A 5 W lamp has to shine up through a 15 mm sight hole in the floor of a dryer's pressure chamber, and this bracket carries it, at 40 a year. Taking the hole's axis on the chamber's flat underside as datum, two M4 threads lie 50 mm to the front and 7 mm to either side, a heater's hexagon begins 63 mm to the front, and pipe fittings hang 21 mm to the left and right. The lamp holder clamps in a panel by an M12 thread, with a body 15 mm across and 14 mm long behind the panel and an 11 mm bulb from 19 to 39 mm in front of it; holder and bulb weigh about 20 g, and cold metal above drips dew.

Standing upright, the lamp would hang more than 50 mm below the chamber, so I lay it flat and let the bulb shine from the side of its glass. That needs only an angle: a foot against the chamber and a leg with a 12.3 mm hole for the M12 thread.

The leg's face stands 32 mm in front of the sight hole's axis. The bulb then reaches from 13 mm in front of the axis to 7 mm behind it and lies under most of the hole. The lamp's axis is 18 mm down, which leaves 12.5 mm above the glass.

The foot ends 57 mm to the front, 6 mm short of the heater. Its screws sit 2.5 mm beyond the end of the lamp holder's body, so a key reaches them from below.

The load is only 0.2 N, so 1.5 mm sheet is ample. It is 304 because dew would rust plain steel. Laser cutting and one bend need no tool at 40 a year.

The part in build123d (millimetres):

```python
"""Lamp bracket."""

from build123d import *

UP = (0, 0, 1)
DOWN = (0, 0, -1)
FRONT = (0, -1, 0)
ORIGIN = (0, 0, 0)
SIDES = (-1, 1)


def at(origin, z=UP, x=None):
    """The place of a piece whose own z and x point along z and x."""
    return Location(Plane(origin, x_dir=x, z_dir=z))


CLEAR = {3: 3.4, 4: 4.5, 6: 6.6}
BRACKET_T = 1.5
LAMP_SCREW_Y = -50
LAMP_SCREW_X = 7
LAMP_Y = -32
LAMP_DROP = 18
LAMP_BRACKET_W, LAMP_FOOT, LAMP_RIM, LAMP_HOLE = 26, 7, 11, 12.3


def rod(d, length, start=ORIGIN, along=UP, mode=Mode.ADD):
    with Locations(at(start, along)):
        Cylinder(d / 2, length, align=(Align.CENTER, Align.CENTER, Align.MIN), mode=mode)


def bore(d, depth, start=ORIGIN, along=UP):
    rod(d, depth, start, along, Mode.SUBTRACT)


def holes(d, depth, places, along=UP):
    with Locations(*[at(Vector(start), along) for start in places]):
        Cylinder(d / 2, depth, align=(Align.CENTER, Align.CENTER, Align.MIN), mode=Mode.SUBTRACT)


def folded(plane, width, thickness, *middle_line):
    """A strip bent along its middle line, with an inside radius of one thickness."""
    with BuildSketch(plane) as section:
        with BuildLine():
            FilletPolyline(*middle_line, radius=1.5 * thickness)
        trace(line_width=thickness)
    for face in section.sketch.faces():
        extrude(face, width / 2, both=True)


mid = BRACKET_T / 2
with BuildPart() as part:
    folded(Plane.YZ, LAMP_BRACKET_W, BRACKET_T, (LAMP_SCREW_Y - LAMP_FOOT, -mid), (LAMP_Y - mid, -mid), (LAMP_Y - mid, -LAMP_DROP - LAMP_RIM))
    holes(CLEAR[4], BRACKET_T, [(x * LAMP_SCREW_X, LAMP_SCREW_Y) for x in SIDES], DOWN)
    bore(LAMP_HOLE, BRACKET_T, (0, LAMP_Y, -LAMP_DROP), FRONT)

result = part.part
```
